Upper shell of a flooding pool robot; 10,000 a year. Datum: floor, 131 behind the front axle; x left, y rear, z up (mm).
1. Meets the lower shell at z 123 in front, 119 along the sides, rising to 219 at y 137.
2. Fixed by 3.5 mm screws to bosses at (±50, -121, 120) and posts at (±104, 44, 245), reached from above.
3. Lid and basket lift out through it: the basket 185 wide, y -112 to 41. The lid's skirt, 217 wide and 1.4 thick, runs from y -137 at its front corners, -128 between them, to y -5, and is notched at y -35; its foot is at z 223.5 at y -117 and rises 6 degrees to the rear. Two handle hooks need a catch at y -35, x ±102.5 to ±105.5, underside z 245.
4. Carries a grab bar on screws at (±84, -156, 190) and (±95.5, -151, 201), pulled with 120 N; fingers reach behind it.
5. Carries a nozzle, 88 x 74 oval at y 82, screws at x ±53, face z 245, and two foam blocks 36 x 44 x 44 at (±70, 112), z 200 up.
6. Clears a cable arch on the right: y -87, 55 wide, top z 198.
7. Trapped air escapes. Sun, chlorine.

This shell lives in the sun, so it is injection moulded in ASA, 2.4 mm thick with 0.7 degrees of draft. The hand needs depth behind the grab bar, so a recess 144 mm wide is sunk in the front, with a sloping floor and a broad blend round its rim. The four bar screws share 120 N, about 30 N each before leverage, and each pulls on its own pocket.

The opening has a wall hung round it. Short pegs on its sides, 3.8 mm wide, catch the handle's hooks. The front screws sit at the foot of deep wells, so the driver goes in through the opening and no screw shows. Sloped trays fill the opening's front corners and drain through slots.

Posts of 12 mm carry the foam, and bosses take the nozzle from below. Air leaves through two 3 mm holes beside the recess and a 4 mm slot in each rear corner.

The model, in build123d:

```python
"""Body."""

from functools import cache
from math import copysign, cos, radians, sin, sqrt, tan
from build123d import *

WALL = 2.4
DRAFT = 0.7
LEAN = tan(radians(DRAFT))
SHUT = tan(radians(3.5))  # the lean of an edge along which the halves of a mould shut on each other
PILOT, CLEAR, BOSS = 2.7, 3.9, 7.0  # for 3.5 thread-forming screws
WELL = 7.8  # the well that takes a screw's head and its driver
SIDES = (1, -1)
DECK_Z = 108
NOSE_SCREWS, NOSE_Z = [(s * 50, -120.8) for s in SIDES], 120
PROFILE = [
    ((-181, 100), (124, -165, 100), (-150.5, 100)),
    ((-180, 124), (123.5, -164.5, 123), (-150, 122)),
    ((-178, 149), (123, -163.5, 147), (-149.5, 146)),
    ((-174, 175), (122.5, -161, 171), (-148, 171)),
    ((-166, 202), (122, -155.5, 196), (-144, 196)),
    ((-153, 227), (121, -144, 220), (-134, 218)),
    ((-137, 245), (120, -129, 238), (-120, 231)),
    ((-117, 258), (119, -111, 250), (-102, 240)),
    ((-77, 272), (118, -74, 264), (-68, 251)),
    ((-18, 280), (117.5, -17, 272), (-14, 259)),
    ((30, 281), (117.5, 30, 273), (30, 261)),
    ((72, 279), (117, 70, 271), (68, 259)),
    ((113, 270), (112, 109, 263), (105, 252)),
    ((144, 253), (107, 137, 248), (128, 240)),
    ((160, 228), (104, 150, 226), (139, 223)),
    ((165, 198), (103, 153, 198), (141, 198)),
    ((167, 155), (103, 154, 155), (142, 155)),
    ((169, 100), (103, 155, 100), (143, 100)),
]
SIDE_X, SIDE_Y, SIDE_R, SIDE_Z = 136, -150, 2000, 120  # the sides are widest at this place and curve in toward the rear
SPLIT = [(-149.8, 121.5), (-119, 119), (-82, 119), (-40, 121.5), (8, 128), (47, 138), (88, 154), (119, 175), (132, 197), (137.5, 219)]  # body on hull
SPLIT_FRONT = (-164.5, 123)
RECESS_X, RECESS_Y, RECESS_Z, RECESS_SLOPE, RECESS_R, RECESS_BLEND = 72, -135, 157, 18, 19, 6
OPENING = (110.2, -139, 66, 22)  # half width, front, rear, corner
RIM_Z, OPENING_Z, SILL_W = 245, 212, 4
TRAY_X, TRAY_REAR, TRAY_AT, TRAY_SLOPE, TRAY_LIP = 93, -62, (-116, 222.5), 12, 9  # in each front corner of the opening; it passes this y, z
TRAY_SLOT = (106.5, -118, 4)  # drains the tray and takes the lid's skirt: x, front, width
PANEL_X, PANEL_Z, PANEL_DEPTH = (64, 94), 261, 2  # sunk in the opening's rear wall
BLEEDS, BLEED_D = [(s * 77, -144) for s in SIDES], 3  # let the air out beside the recess
AIR_SLOT = (100, 4, 58, 67.5)  # beside each sunk panel, under the lid: x, width, front, rear
TAIL_SCREWS, LUG_T = [(s * 104, 44) for s in SIDES], 3
ARCH_Y = -87
ARCH_W = 54.6
ARCH_TOP = 198
ARCH_CROWN = (25, 42)
FLOAT_AT = (70, 112)
FLOAT_Z = 200
FLOAT_POST = 12
BAR_SCREWS = [(s * x, y, z) for x, y, z in ((84, -156, 190), (95.5, -151, 201)) for s in SIDES]  # the ends of its bosses
PIVOT = (-35, 264)
CHEEKS = (2.4, 3)
ARM_OUT = 105.5
PEG_H = 5
PEG_W = 3.8
PUMP_Y = 82
HOOD = [(283, PUMP_Y, 44, 37), (292, 84, 39.5, 34), (301, 87, 33, 29), (308, 90, 24.5, 22), (313, 92, 10, 10)]  # z, y, half width, half length
NOZZLE_LUG = 53


def trunk(*levels):
    """A drafted block through rectangles (x0, x1, y0, y1, corner radius, z)."""
    wires = []
    for x0, x1, y0, y1, r, z in levels:
        wire = Wire.make_polygon([(x0, y0, z), (x1, y0, z), (x1, y1, z), (x0, y1, z)])
        wires.append(wire.fillet_2d(r, wire.vertices()) if r else wire)
    return Solid.make_loft(wires, ruled=True)


def drafted(x0, x1, y0, y1, z0, z1, r=0, flare=-1):
    """A block with the given plan at z0, which narrows (flare -1) or widens (1) toward z1 by the draft."""
    g = flare * LEAN * abs(z1 - z0)
    return trunk((x0, x1, y0, y1, r, z0), (x0 - g, x1 + g, y0 - g, y1 + g, r and r + g, z1))


def block(x0, x1, y0, y1, z0, z1):
    return Solid.make_box(abs(x1 - x0), abs(y1 - y0), abs(z1 - z0), Plane((min(x0, x1), min(y0, y1), min(z0, z1))))


def peg(at, way, length, d, flare=0):
    """A round of diameter d at `at`, which runs along `way` and widens (flare 1) or narrows (-1) by the draft."""
    plane = Plane(at, z_dir=way)
    return Solid.make_cone(d / 2, d / 2 + flare * LEAN * length, length, plane) if flare else Solid.make_cylinder(d / 2, length, plane)


def turned(*profile, arc=360):
    """A profile of (radius, z) turned about z."""
    return Solid.revolve(Face(Wire.make_polygon([(r, 0, z) for r, z in profile])), arc, Axis.Z)


def pilot(at, way, depth, d=PILOT):
    """The hole for a thread-forming screw, with its lead-in and draft."""
    return Plane(at, z_dir=way).location * turned((0, 0), (d / 2 + 0.4, 0), (d / 2 + 0.06, 0.5),
        *[(d / 2 + 0.06 - 0.01 * min(z, 12), z) for z in sorted({min(depth, 12), depth})], (0, depth))


UP = (0, 0, 1)


def side_x(y, z):
    return SIDE_X - SIDE_R + sqrt((SIDE_R - LEAN * (z - SIDE_Z)) ** 2 - (y - SIDE_Y) ** 2)


@cache
def skin(inset, crown=0):
    """The body's form, or the same form `inset` further in: a crowned band from front to rear, a bevel each side, and two bowed sides."""
    steps = [0]
    for a, b in zip(PROFILE, PROFILE[1:]):
        steps.append(steps[-1] + (Vector(a[1]) - Vector(b[1])).length)
    middles, creases, ends = [], [], []
    for k, (middle, crease, seam) in enumerate(PROFILE):
        way = (Vector(0, *PROFILE[min(k + 1, len(PROFILE) - 1)][0]) - Vector(0, *PROFILE[max(k - 1, 0)][0])).normalized()
        inward = Vector(0, way.Z, -way.Y * (0 < k < len(PROFILE) - 1))
        crease = Vector(crease) + inward * inset - Vector(0.4 * inset, 0, 0)
        seam = Vector(side_x(*seam) - inset, *seam) + inward * 0.4 * inset
        outside = lambda p: p.X - (SIDE_X + 6 - inset - 0.06 * (p.Y - SIDE_Y))
        middles.append(Vector(0, *middle) + inward * (inset - crown))
        creases.append(crease)
        ends.append(crease + (seam - crease) * outside(crease) / (outside(crease) - outside(seam)))

    def ring(points, side=1):
        points = [Vector(side * p.X, p.Y, p.Z) for p in points]
        return Wire([Edge.make_spline(points, parameters=steps), Edge.make_line(points[-1], points[0])])

    faces = Shell.make_loft([ring(creases, -1), ring(middles), ring(creases)]).faces()
    for s in SIDES:
        faces += Shell.make_loft([ring(creases, s), ring(ends, s)], ruled=True).faces() + [Face(ring(ends, s))]
    with BuildPart() as form:
        with BuildSketch(Plane.XY.offset(90)):
            with BuildLine():
                bow = [(side_x(y, 90) - inset, y) for y in (-210, 0, 200)]
                left, right = ThreePointArc(*bow), ThreePointArc(*[(-x, y) for x, y in bow])
                Line(left @ 0, right @ 0)
                Line(left @ 1, right @ 1)
            make_face()
        extrude(amount=220, taper=DRAFT)
        add(Solid(Shell(faces)).fix(), mode=Mode.INTERSECT)
    return form.solid()


@cache
def under_split(lift=0):
    """All that lies under the line on which body and hull meet."""
    curve = [(y - lift * k / len(SPLIT), z + lift) for k, (y, z) in enumerate(SPLIT)]
    front, rear = SPLIT_FRONT[1] + lift, curve[-1][1]
    with BuildPart() as under:
        with BuildSketch(Plane.YZ):
            with BuildLine():
                Spline(*curve)
                Polyline(curve[-1], (260, rear), (260, 40), (-260, 40), (-260, front), (SPLIT_FRONT[0] + 2, front), curve[0])
            make_face()
        extrude(amount=220, both=True)
    return under.solid()


@cache
def recess(grow=0):
    """The hollow for the hand behind the grab bar."""
    floor = Plane((0, RECESS_Y, RECESS_Z), z_dir=(0, -sin(radians(RECESS_SLOPE)), cos(radians(RECESS_SLOPE)))).offset(-grow)
    with BuildPart() as hollow:
        add(drafted(-RECESS_X - grow, RECESS_X + grow, -215, RECESS_Y - 1 + grow, 110, 300, flare=1))
        split(bisect_by=floor)
        fillet([e for e in hollow.edges() if e.center().Y > -200 and e.center().Z < 290], RECESS_R + grow)
    return hollow.solid()


@cache
def blended(inset):
    """The skin with the recess in it, and a broad blend round the recess's rim."""
    with BuildPart() as form:
        add(skin(inset))
        add(recess(inset), mode=Mode.SUBTRACT)
        front = max((f for f in form.faces() if f.inner_wires()), key=lambda f: f.area)
        fillet(front.inner_wires()[0].edges(), RECESS_BLEND - inset)
    return form.solid()


def tray_plane(drop=0):
    return Plane((0, *TRAY_AT), z_dir=(0, -sin(radians(TRAY_SLOPE)), cos(radians(TRAY_SLOPE)))).offset(-drop)


def opening_plan(grow, z):
    x, front, rear, r = OPENING
    g = grow + LEAN * (z - OPENING_Z)
    return drafted(0.4 - x - g, x - 0.4 + g, front - g, rear + g, z, 300, r + g, flare=1)


def corner_well(side, grow):
    """A front corner of the opening down to the lower edge of its tray, grown into the wall round it."""
    ends = [(*sorted((side * (TRAY_X - 0.6 - 2 * SHUT * h), side * 150)), -200, TRAY_REAR + 0.6 + 0.5 * max(h - 26, 0) + 0.01 * h, 0, 200 + h) for h in (0, 26, 105)]
    return (opening_plan(grow, 200) & trunk(*ends)).split(tray_plane(TRAY_LIP - 0.3 * (grow < WALL)))


def under_tray(side, grow=0):
    x0, x1 = sorted((side * (TRAY_X + 2.2 - grow), side * 150))
    return drafted(x0, x1, -200, TRAY_REAR - 2.2 + grow, 195, 250, 2).split(tray_plane(WALL - grow), Keep.BOTTOM)


def corner_tray(side):
    """A shelf that rises to the rear, with its free edges turned down and a slot along the wall."""
    x, front, width = TRAY_SLOT
    with BuildPart() as tray:
        add(drafted(*sorted((side * TRAY_X, side * 150)), -200, TRAY_REAR, 200, 250, 4))
        split(bisect_by=tray_plane(), keep=Keep.BOTTOM)
        fillet(tray.faces().sort_by(Axis.Z)[-1].edges(), 2.5)
        split(bisect_by=tray_plane(TRAY_LIP - 0.1))
        add(under_tray(side), mode=Mode.SUBTRACT)
        add(drafted(side * x - width / 2, side * x + width / 2, front, 0, 210, 250, flare=1).split(tray_plane(6.5)), mode=Mode.SUBTRACT)
        add(opening_plan(WALL / 2, 195), mode=Mode.INTERSECT)
    return tray.part


def sunk_panel(side, grow):
    x0, x1 = sorted(side * x for x in PANEL_X)
    return drafted(x0 - grow, x1 + grow, OPENING[2] - 5, OPENING[2] + 0.6 + PANEL_DEPTH + grow, PANEL_Z - grow, 295, flare=1)


def air_slot(side):
    """A slot down through a rear corner of the opening's wall, which lets out the air behind that wall."""
    x, width, front, rear = AIR_SLOT
    return trunk(*[(side * x - width / 2 - g, side * x + width / 2 + g, front - g, rear + g, 0, PANEL_Z + h) for h in (0, 20) for g in [SHUT * h]])


def oval_wire(z, y, a, b):
    return Wire(Edge.make_ellipse(a, b, Plane((0, y, z))))


def oval(grow, z0, z1, flare=0):
    """The nozzle's plan, grown outward at z0, which widens (flare 1) or narrows (-1) toward z1 by the draft."""
    _, y, a, b = HOOD[0]
    return Solid.make_loft([oval_wire(z, y, a + g, b + g) for z, g in ((z0, grow), (z1, grow + flare * LEAN * abs(z1 - z0)))], ruled=True)


@cache
def opening():
    """The way for the basket through the top of the body."""
    with BuildPart() as way:
        add(opening_plan(0, 198))
        add(drafted(-RECESS_X - 7, RECESS_X + 7, -200, RECESS_Y + 5.5, 205, 305, RECESS_R + 5), mode=Mode.SUBTRACT)
        add(oval(3.2, 195, 305, -1), mode=Mode.SUBTRACT)
        add(block(-TRAY_X + 8, TRAY_X - 8, -200, 0, 190, OPENING_Z), mode=Mode.SUBTRACT)
    return way.solid()


def arch_face(inset, x):
    """The cable arch seen from the right, on the plane at x; its normal points inward."""
    (a, b), foot = ARCH_CROWN, DECK_Z - 13
    r = a + (ARCH_W / 2 - a) * (ARCH_TOP - b - foot) / (ARCH_TOP - b - DECK_Z) - inset
    with BuildSketch(Plane.YZ.offset(x)) as arch:
        with BuildLine():
            crown = EllipticalCenterArc((ARCH_Y, ARCH_TOP - b), a - inset, b - inset, start_angle=5, arc_size=170)
            Polyline(crown @ 1, (ARCH_Y - r, foot), (ARCH_Y + r, foot), crown @ 0)
        make_face()
    return arch.sketch.face()


def arch(inset, outer, inner):
    """The arch as a solid between two x; it narrows inward."""
    return Solid.make_loft([arch_face(inset, outer).outer_wire(), arch_face(inset + LEAN * (inner - outer), inner).outer_wire()], ruled=True)


def bar_pocket(at, grow=0):
    """The pocket in the body's front for one of the grab bar's bosses; it runs out upward behind the bar."""
    x, y, z = at
    half = BOSS / 2 + 0.5 + grow
    return drafted(x - half, x + half, -200, y + grow - LEAN * half, z - half, z + 45, flare=1)


def bar_screw_holes():
    return [peg((x, y + WALL + 0.2, z), (0, -1, 0), 80, CLEAR) for x, y, z in BAR_SCREWS]


def rim_wall(grow):
    """The opening behind the trays, grown into the wall that hangs round it."""
    return opening_plan(grow, RIM_Z + 0.3 * (grow < WALL)).split(Plane((0, TRAY_REAR, RIM_Z), z_dir=(0, 1, 0.2)))


def lock_peg(side):
    """A short stud on the opening's side wall, which the handle's hook locks under."""
    with BuildPart() as stud:
        add(drafted(*sorted((side * (ARM_OUT - CHEEKS[1]), side * (OPENING[0] + 1))), PIVOT[0] - PEG_W / 2, PIVOT[0] + PEG_W / 2, RIM_Z, RIM_Z + PEG_H))
        fillet(stud.edges().group_by(Axis.Z)[-1], 1.6)
    return stud.part


def over_well(x, y):
    """The way down through the opening to the well of a front screw."""
    return trunk(*[(x - g, x + g, y - g, y + g, 0, OPENING_Z + h) for h in (0, 60) for g in [WELL - 0.5 + SHUT * h]])


def ring(bore, outside, thick):
    with BuildPart() as part:
        add(turned((bore / 2, 0), (outside / 2, 0), (outside / 2, thick), (bore / 2, thick)))
    return part.part


x, _, rear, r = OPENING
with BuildPart() as inside:  # what hangs from the skin
    add(rim_wall(WALL))
    add([oval(3, RIM_Z, 295, 1), *[form(s, WALL) for form in (corner_well, sunk_panel) for s in SIDES]])
    add([peg((s * NOZZLE_LUG, PUMP_Y, RIM_Z), UP, 50, BOSS, 1) for s in SIDES])
    add([peg((s * FLOAT_AT[0], FLOAT_AT[1], FLOAT_Z), UP, 80, FLOAT_POST, 1) for s in SIDES])
    add([peg((s * FLOAT_AT[0], FLOAT_AT[1], FLOAT_Z), UP, 80, 9.2, -1) for s in SIDES], mode=Mode.SUBTRACT)
    add([bar_pocket(at, WALL) for at in BAR_SCREWS])
    add(blended(WALL / 2), mode=Mode.INTERSECT)
with BuildPart() as hollow:  # the creases along the bevels are rounded inside
    add(blended(WALL))
    fillet([e for e in hollow.edges() if abs(e.center().X) > x and e.center().Z > RIM_Z], 4)
with BuildPart() as body:
    add(blended(0))
    add(under_split(), mode=Mode.SUBTRACT)
    add(hollow.part, mode=Mode.SUBTRACT)
    add(inside.part)
    add([opening(), oval(0.65, RIM_Z, 295, -1), arch(-0.4, -145, -125), *[sunk_panel(s, 0) for s in SIDES]], mode=Mode.SUBTRACT)
    add(drafted(-x + r - 8, x - r + 8, rear - SILL_W, rear + 0.5, RIM_Z, RIM_Z + WALL) - oval(2, RIM_Z, 295))
    add([feature(s) for feature in (corner_tray, lock_peg) for s in SIDES])
    for a, b in NOSE_SCREWS:  # wells for the front screws, each on a rib
        add([peg((a, b, NOSE_Z), UP, OPENING_Z - NOSE_Z + 1, WELL + 4.2, 1), drafted(a - 0.4, a + 0.4, b - 18, b - 4.5, 170, 250, flare=1) & blended(WALL / 2)])
        add(over_well(a, b), mode=Mode.SUBTRACT)
    for a, b in TAIL_SCREWS:  # lugs for the rear screws
        add(drafted(*sorted((copysign(abs(a) - 4.5, a), copysign(x + 1, a))), b - 5, b + 5, RIM_Z, RIM_Z + LUG_T))
    add([pilot((s * NOZZLE_LUG, PUMP_Y, RIM_Z), UP, 29) for s in SIDES]
        + [peg((*at, RIM_Z), UP, LUG_T, CLEAR) for at in TAIL_SCREWS], mode=Mode.SUBTRACT)
    add([peg((*at, NOSE_Z + WALL), UP, OPENING_Z - NOSE_Z, WELL, 1) + peg((*at, NOSE_Z), UP, 5, CLEAR) for at in NOSE_SCREWS], mode=Mode.SUBTRACT)
    add([bar_pocket(at) for at in BAR_SCREWS] + bar_screw_holes(), mode=Mode.SUBTRACT)
    add([peg((*at, 220), UP, 25, BLEED_D, 1) for at in BLEEDS] + [air_slot(s) for s in SIDES], mode=Mode.SUBTRACT)

result = body.part
```
